Two identical levers turn a gripper's piston stroke into finger travel. Each is described from its own pivot, with the piston to the left.
- Pivot: a fixed hardened shaft, 5.97 mm in diameter.
- Piston pin, 6 mm: moves straight up and down, 21.5 mm to the left, from 6.5 above to 6.5 below. Both levers share this pin, side by side in a slot 8.4 mm wide.
- Finger pin, 6 mm: moves straight sideways, 23.15 mm below, 7 mm to each side.
- The ratio between the two must stay constant, with little play.
- The room around the lever is 8.6 mm wide.
- Each lever gets up to 377 N vertically from the piston pin, 60 times a minute for years, with grease only at assembly.
- 2,400 a year.

Both pins move in straight lines, so their distance from the pivot changes as the lever swings 16.8 degrees each way. Slots take up the change, and with the arms square to each other the ratio stays the same.

The lever is 8 mm thick, cut from 16MnCr5 plate, milled, case hardened, and ground in the pivot hole and on the fork flanks, because pins slide there under load. The slots are 6.04 mm wide for 6 mm pins.

From 14 mm outwards the piston arm is thinned to 3.9 mm, so two levers lie side by side in the 8.4 mm slot. This is the weakest place. At full swing the flank takes 377/cos 16.8° = 394 N, 22.5 mm from the pivot. The tine is 2.98 mm thick there and thickens only slowly round the slot's root, so it is stressed most 3.7 mm nearer the pivot, where it is 3.25 mm thick. That bends it with 394 × 3.7 / (3.9 × 3.25² / 6) = 212 MPa, perhaps 300 MPa with the notch, which hardened steel bears for long life. The forks end at 25 and 26.5 mm, past the pins' farthest points of 22.5 and 24.2 mm.

CAD program (FreeCAD, mm):

```python
"""Lever."""

import math

import FreeCAD as App
import Part
from FreeCAD import Vector

LEAD_IN = 0.5
EDGE_BREAK = 0.3
LEVER_T, LEVER_FILLET = 8, 4
FORK_W, FORK_R, FORK_SLOT, FORK_ROOT = 12, 1.5, 6.04, 20  # the ground flanks run out behind the piston pin, deepest at mid-stroke
ROD_FORK_TIP, FINGER_FORK_TIP = 25, 26.5
LAP_FROM, LAP_T, LAP_R = 14, 3.9, 1  # the two rod forks lie side by side
SHAFT_D = 6


def make_lever_profile():
    """A bell crank: the arm along -x takes the piston pin, the arm along -y the finger pin."""
    half = FORK_W / 2
    corners = [
        (Vector(half, half, 0), half),
        (Vector(-ROD_FORK_TIP, half, 0), FORK_R),
        (Vector(-ROD_FORK_TIP, -half, 0), FORK_R),
        (Vector(-half, -half, 0), LEVER_FILLET),
        (Vector(-half, -FINGER_FORK_TIP, 0), FORK_R),
        (Vector(half, -FINGER_FORK_TIP, 0), FORK_R),
    ]
    # every corner is square, so each arc starts and ends one radius from it
    arcs = []
    for i, (corner, radius) in enumerate(corners):
        back = (corners[i - 1][0] - corner).normalize() * radius
        ahead = (corners[(i + 1) % len(corners)][0] - corner).normalize() * radius
        middle = corner + (back + ahead) * (1 - math.sqrt(0.5))
        arcs.append((corner + back, middle, corner + ahead))
    edges = []
    for i, (start, middle, end) in enumerate(arcs):
        edges.append(Part.Arc(start, middle, end).toShape())
        edges.append(Part.LineSegment(end, arcs[(i + 1) % len(arcs)][0]).toShape())
    return Part.Face(Part.Wire(edges))


def make_fork_slot(angle, tip):
    """A round-ended slot with a flared mouth, open at the tip of the arm."""
    half = FORK_SLOT / 2
    mouth = half + LEAD_IN
    sides = Part.makePolygon([
        Vector(FORK_ROOT, half, 0),
        Vector(tip - LEAD_IN, half, 0),
        Vector(tip, mouth, 0),
        Vector(tip, -mouth, 0),
        Vector(tip - LEAD_IN, -half, 0),
        Vector(FORK_ROOT, -half, 0),
    ])
    root = Part.Arc(Vector(FORK_ROOT, -half, 0), Vector(FORK_ROOT - half, 0, 0),
                    Vector(FORK_ROOT, half, 0)).toShape()
    slot = Part.Face(Part.Wire(sides.Edges + [root])).extrude(Vector(0, 0, LEVER_T))
    slot.rotate(Vector(0, 0, 0), Vector(0, 0, 1), angle)
    return slot


lever = make_lever_profile().extrude(Vector(0, 0, LEVER_T))

lap = Part.makeBox(ROD_FORK_TIP, 2 * FORK_W, LEVER_T,
                   Vector(-LAP_FROM - ROD_FORK_TIP, -FORK_W, LAP_T))
lap_corner = Vector(-LAP_FROM, 0, LAP_T)
lap = lap.makeFillet(LAP_R, [e for e in lap.Edges
                             if e.CenterOfMass.distanceToPoint(lap_corner) < 1e-4])
lever = lever.cut(lap)

for angle, tip in ((180, ROD_FORK_TIP), (270, FINGER_FORK_TIP)):
    lever = lever.cut(make_fork_slot(angle, tip))

lever = lever.cut(Part.makeCylinder(SHAFT_D / 2, LEVER_T + 2, Vector(0, 0, -1)))
# the rims of the shaft hole are the only full circles
rims = [e for e in lever.Edges if isinstance(e.Curve, Part.Circle) and len(e.Vertexes) == 1]
lever = lever.makeChamfer(EDGE_BREAK, rims)

result = lever
Part.show(result)
```
